Design the tub that is plastered into a wall and carries a 24-module consumer unit. Origin: centre of the opening, z = 0 at the wall's face, negative inwards, mm.

- Recess: 272 x 350 x 80; 5 mm wall screws.
- Cover: lands at z = 0; 4.2 screws at (±128, ±113), 13.5 deep. Its guides fill x ±120 to 128, y ±132 to 133.5, down to z = −5. Three ribs across it, at y = 0 and ±14, reach x = ±117.8 and z = −8.5.
- Two rails, 228 x 35: y = ±68, backs at z = −60.5; 4.2 screws at x = ±109, 12 deep; 100 N pull each. 12 mm cables cross behind.
- Two terminal carriers, 17 wide: y = ±147, undersides at z = −40, but a skirt hangs to z = −50 between x = ±75; 4.2 screws at x = ±85, 14 deep; 130 N down or 165 N along y at one screw.
- Level vial 8 x 26: along x at (−70, 0, −65).
- Conduits: 16 and 25 through every wall, 25 and 32 through the back; feeds at x = ±62, z = −31.5.

Glow wire 850 °C. 50,000 a year; moulds have no side cores.

Everything must come out of a straight-pull mould, so I injection-mould the tub in ABS V0 with 1.6 mm walls and 1.5° of draft. It is 77 deep, with a 270 x 348 flange that leaves 1 mm a side.

Side and end entries are pockets open to the back edge, with inner steps 20 and 28 wide behind 1 mm skins. The tall end pockets reach past the feeds' height. Round plugs in the floor hang on 0.6 mm.

Under the rails the floor rises 8 mm, at their ends only; between them 14.9 mm stays free for cables. Each rail end lies on two ribs and a boss. The carriers rest on pedestals that run into the end walls, which take the pull along y. Pilots are 3.3 across and end blind.

Five ribs stiffen each side wall. Four 10 x 5.5 slots on thickened pads take the wall screws. Barbed fingers hold the vial; the mould reaches under the barbs through two slots in the floor.

The model, in CadQuery:

```python
"""Box."""

from math import hypot, radians, sqrt, tan
import cadquery as cq

DEPTH = 100
BOX_WALL = 1.6
RIB = 1.2
PLAY = 0.25
DRAFT, RIB_DRAFT, SHUT_OFF = 1.5, 0.5, 3
CROWN = 23
ROW_PITCH = 136
SCORE_DRAFT = 12
WEB, SKIN = 0.6, 1  # what is left to break under a score and in a cable entry
SCREW_X = 128
SCREW_Y = 113
BOX_DEPTH = DEPTH - CROWN
BOX_PLAN = [(120, 130), (130, 130), (130, 150), (96, 171.5)]
FLANGE_PLAN = [(135, 150), (97, 174)]  # enters a recess of 272 x 350
SIDE_RIBS_Y, SIDE_RIB_ROOT = (-92.5, -49.5, 0, 49.5, 92.5), 2.4
SIDE_POCKETS = [(26, 34, 34), (115, 26, 26)]  # place to either side, width, height; for conduit 25 and 16
END_POCKETS = [(19, 26, 26), (55, 34, 60)]  # the tall ones lead a feed straight into its terminal
POCKET_DEPTH, POCKET_STEP = 4.5, 3
KNOCKOUTS, KNOCKOUT_Y = {-56: 26, -20: 33, 20: 33, 56: 26}, 121  # for conduit 25 and 32
SEAT_W, SEAT_H, SEAT_DRAFT = 29, 8, 5
SEAT_X, BED_PITCH, PEDESTAL = 100, 18, 15
ANCHOR_X, ANCHOR_Y, ANCHOR_SLOT, ANCHOR_PAD = 109, 143, (10, 5.5), 4  # for 5 mm wall screws
BOSS_D = 8.6
PILOT_D = 3.3
PILOT_L = 15
VIAL_D, VIAL_L, VIAL_X, VIAL_Z = 8, 26, -70, -65
CLIP_L, CLIP_T, CLIP_BARB, CLIP_GRIP, CLIP_LEAD, SADDLE_X = 8, 1.6, 0.8, 0.15, 3, 9
RAIL_Z = -60.5  # the rails' backs
RAIL_SCREW_X = 109
BAR_Y = 147
CARRIER_Z = -40
CARRIER_SCREW_X = 85
LEAN = tan(radians(DRAFT))
FLOOR_Z = BOX_WALL - BOX_DEPTH


def corners(x, y, z=0):
    return [(sx * x, sy * y, z) for sy in (1, -1) for sx in (-1, 1)]


def all_round(quarter):
    """An outline that is symmetric both ways, from its upper right quarter."""
    half = quarter + [(-x, y) for x, y in reversed(quarter)]
    return half + [(-x, -y) for x, y in half]


def inward(outline, distance):
    """A counterclockwise outline drawn in by a distance, with sharp corners."""
    moved = []
    for i, (x, y) in enumerate(outline):
        (x0, y0), (x1, y1) = outline[i - 1], outline[(i + 1) % len(outline)]
        a, b = hypot(x - x0, y - y0), hypot(x1 - x, y1 - y)
        ux, uy, vx, vy = (x - x0) / a, (y - y0) / a, (x1 - x) / b, (y1 - y) / b
        k = distance / (1 + ux * vx + uy * vy)
        moved.append((x - k * (uy + vy), y + k * (ux + vx)))
    return moved


def hanging(outline, depth):
    """A drafted block that hangs from the level 0."""
    return (
        cq.Workplane("XY")
        .polyline(outline).close()
        .workplane(offset=-depth)
        .polyline(inward(outline, depth * LEAN)).close()
        .loft(ruled=True)
    )


def placed(block, points):
    """Copies of a block, one at each point."""
    copies = [block.val().translate(cq.Vector(*point)) for point in points]
    return cq.Workplane(obj=cq.Compound.makeCompound(copies))


def drafted(length, width, z, height, draft=DRAFT):
    """A block that narrows as it rises from the level z (or hangs, if height is negative)."""
    narrowing = 2 * abs(height) * tan(radians(draft))
    return (
        cq.Workplane("XY", origin=(0, 0, z))
        .rect(length, width)
        .workplane(offset=height)
        .rect(length - narrowing, width - narrowing)
        .loft(ruled=True)
    )


def post(d, z, height, draft=RIB_DRAFT):
    """The same, round."""
    end_r = d / 2 - abs(height) * tan(radians(draft))
    direction = cq.Vector(0, 0, 1 if height > 0 else -1)
    return cq.Workplane(obj=cq.Solid.makeCone(d / 2, end_r, abs(height), cq.Vector(0, 0, z), direction))


def pocket(width, depth, length):
    """A round-ended recess at the back edge of a wall that faces +X; its floor leans with the wall."""
    arch = (
        cq.Sketch()
        .trapezoid(width, length, 90 - DRAFT)
        .vertices(">Y")
        .fillet(width / 2 - length * LEAN - 2 * PLAY)
    )
    leaning = drafted(2 * POCKET_DEPTH + depth, 2 * width, -BOX_DEPTH, BOX_DEPTH)
    return (
        cq.Workplane("YZ", origin=(-depth, 0, length / 2 - BOX_DEPTH))
        .placeSketch(arch)
        .extrude(2 * POCKET_DEPTH + depth)
        .intersect(leaning.translate((POCKET_DEPTH - depth / 2, 0, 0)))
    )


def tub(inset):
    """The box's outside; with an inset, the room inside it."""
    side_x, end_y = BOX_PLAN[0][0] - BOX_DEPTH * LEAN, BOX_PLAN[-1][1] - BOX_DEPTH * LEAN
    body = hanging(inward(all_round(BOX_PLAN), inset), BOX_DEPTH - inset)
    if inset:
        body = body.faces("<Z").edges().fillet(inset / 2)

    # The floor rises under the rails' ends only, and wires pass behind the rails between them
    seat = drafted(2 * (side_x - SEAT_X + inset), SEAT_W + 2 * inset, -BOX_DEPTH, SEAT_H + inset, SEAT_DRAFT)
    body = body.cut(placed(seat, corners(side_x, ROW_PITCH / 2)))

    # Each end of a carrier lies on a pedestal that runs into the end wall, which takes a pull on the wires
    size, top = PEDESTAL + 2 * inset, CARRIER_Z - BOX_WALL + inset
    pedestal = drafted(size, size + 2 * (end_y - BAR_Y), -BOX_DEPTH, BOX_DEPTH + top, 2 * RIB_DRAFT)
    body = body.cut(placed(pedestal, corners(CARRIER_SCREW_X, end_y)))

    # Two-stepped cable entries; the inner step is a thin skin to cut out
    for turn, reach, pockets in ((0, side_x, SIDE_POCKETS), (90, end_y, END_POCKETS)):
        for along, width, height in pockets:
            steps = (
                pocket(width + 2 * inset, POCKET_DEPTH / 2 + inset, height + POCKET_STEP + inset),
                pocket(width + 2 * (inset - POCKET_STEP), POCKET_DEPTH + min(inset, SKIN), height + inset),
            )
            for step in steps:
                pair = placed(step, [(reach, along), (reach, -along)])
                for angle in (turn, turn + 180):
                    body = body.cut(pair.rotate((0, 0, 0), (0, 0, 1), angle))
    return body


def side_rib():
    """A stiffener on the side wall, growing from the back edge out under the flange."""
    inner = BOX_PLAN[0][0] - BOX_WALL / 2
    sections = ((-BOX_WALL, inner, FLANGE_PLAN[0][0] - 1, SIDE_RIB_ROOT), (-BOX_DEPTH, inner - BOX_DEPTH * LEAN, inner, SKIN))
    rib = cq.Workplane("XY")
    for z, x0, x1, thickness in sections:
        rib = rib.copyWorkplane(cq.Workplane("XY", origin=((x0 + x1) / 2, 0, z))).rect(x1 - x0, thickness)
    return rib.loft(ruled=True)


def barb_tip():
    """Where a barb bears on the vial, across from its axis and above the wall; it is drawn into the vial, to press."""
    y = VIAL_D / 2 - CLIP_BARB
    return y, VIAL_Z + sqrt((VIAL_D / 2 - CLIP_GRIP) ** 2 - y ** 2)


def under_barbs():
    """The room that the mould's cavity half takes under the two barbs, through the floor."""
    tip, z = barb_tip()
    flank, flare = (VIAL_D + PLAY) / 2, (z + BOX_DEPTH) * tan(radians(SHUT_OFF))
    blades = (
        cq.Workplane("YZ")
        .polyline([(tip - flare, -BOX_DEPTH), (flank + PLAY, -BOX_DEPTH), (flank, z - CLIP_BARB), (tip, z)])
        .close()
        .extrude(CLIP_L, both=True)
        .mirror("XZ", union=True)
        .intersect(drafted(CLIP_L + 2 * flare, VIAL_L, -BOX_DEPTH, BOX_DEPTH + z, SHUT_OFF))
    )
    return blades.translate((VIAL_X, 0, 0))


def cradle():
    """Two saddles, two end stops and two barbed fingers for the vial."""
    rise, (tip, z), flank = VIAL_Z - FLOOR_Z, barb_tip(), (VIAL_D + PLAY) / 2
    stop_x = (VIAL_L + CLIP_T + PLAY) / 2
    saddle = drafted(CLIP_T, VIAL_D + 2 * CLIP_T, FLOOR_Z, rise, RIB_DRAFT)
    stop = drafted(CLIP_T, VIAL_D, FLOOR_Z, rise + 1, RIB_DRAFT)
    fingers = (
        cq.Workplane("YZ")
        .polyline([(tip, FLOOR_Z), (flank + PLAY + CLIP_T, FLOOR_Z), (flank + CLIP_T - PLAY, z + CLIP_LEAD), (flank + PLAY, z + CLIP_LEAD),
                   (tip, z + CLIP_BARB / 2)])
        .close()
        .extrude(CLIP_L, both=True)
        .mirror("XZ", union=True)
        .intersect(drafted(CLIP_L, VIAL_L, FLOOR_Z, CROWN, RIB_DRAFT))
    )
    seat = (
        placed(saddle, [(-SADDLE_X, 0), (SADDLE_X, 0)])
        .union(placed(stop, [(-stop_x, 0), (stop_x, 0)]))
        .cut(make_level().translate((0, 0, VIAL_Z)))
        .union(fingers)
    )
    return seat.translate((VIAL_X, 0, 0))


def make_level():
    # A sealed vial; its liquid, bubble and rings are left out
    return cq.Workplane("YZ").circle(VIAL_D / 2).extrude(VIAL_L / 2, both=True)


seat_z, side_x = FLOOR_Z + SEAT_H, BOX_PLAN[0][0] + RAIL_Z * LEAN - BOX_WALL / 2
side_ribs = placed(side_rib(), [(0, y) for y in SIDE_RIBS_Y])
box = (
    tub(0)
    .union(hanging(all_round(FLANGE_PLAN), BOX_WALL))
    .union(side_ribs)
    .union(side_ribs.rotate((0, 0, 0), (0, 0, 1), 180))
)

# Blind posts for the cover's screws, tied to the side walls
tie = drafted(2 * (SCREW_X - BOX_PLAN[0][0]), RIB + PLAY, 0, -PILOT_L, RIB_DRAFT)
box = (
    box.union(placed(post(BOSS_D, 0, -PILOT_L - BOX_WALL), corners(SCREW_X, SCREW_Y)))
    .union(placed(tie, corners(BOX_PLAN[0][0], SCREW_Y)))
    .cut(tub(BOX_WALL))
)

# Each end of a rail lies on two short ribs and a boss, whose end stands out behind
bed = drafted(side_x - SEAT_X, RIB, RAIL_Z, seat_z - RAIL_Z, -RIB_DRAFT)
for y in (ROW_PITCH / 2 - BED_PITCH / 2, ROW_PITCH / 2 + BED_PITCH / 2):
    box = box.union(placed(bed, corners((SEAT_X + side_x) / 2, y)))
rail_screws = corners(RAIL_SCREW_X, ROW_PITCH / 2)
box = (
    box.union(placed(post(BOSS_D, seat_z, RAIL_Z - seat_z), rail_screws))
    .union(placed(post(BOSS_D, seat_z, -BOX_DEPTH - seat_z), rail_screws))
    .cut(placed(post(PILOT_D, RAIL_Z, FLOOR_Z - RAIL_Z), rail_screws))
)

# The carriers' bosses hang inside their pedestals
box = box.union(placed(post(BOSS_D, CARRIER_Z, -PILOT_L - BOX_WALL), corners(CARRIER_SCREW_X, BAR_Y)))
pilots = corners(CARRIER_SCREW_X, BAR_Y, CARRIER_Z) + corners(SCREW_X, SCREW_Y)
box = box.cut(placed(post(PILOT_D, 0, -PILOT_L), pilots))

# A padded slot in each corner of the floor, to level the box by and screw it into its recess
slot_l, slot_w = ANCHOR_SLOT
anchors = cq.Workplane("XY", origin=(0, 0, FLOOR_Z)).pushPoints([(x, y) for x, y, _ in corners(ANCHOR_X, ANCHOR_Y)])
pads = anchors.slot2D(slot_l + 2 * ANCHOR_PAD, slot_w + 2 * ANCHOR_PAD, 90).extrude(BOX_WALL / 2, both=True)
box = box.union(pads)
slots = anchors.slot2D(slot_l, slot_w, 90).extrude(BOX_WALL, both=True, combine=False)
box = box.cut(slots)

# Round knock-outs scored into the back, and the level's cradle
for x, d in KNOCKOUTS.items():
    score = post(d, -BOX_DEPTH, BOX_WALL - WEB, SCORE_DRAFT).cut(
        post(d - 2 * RIB, -BOX_DEPTH, BOX_WALL - WEB, -SCORE_DRAFT)
    )
    box = box.cut(placed(score, [(x, KNOCKOUT_Y), (x, -KNOCKOUT_Y)]))
box = box.union(cradle()).cut(under_barbs())

result = box
```
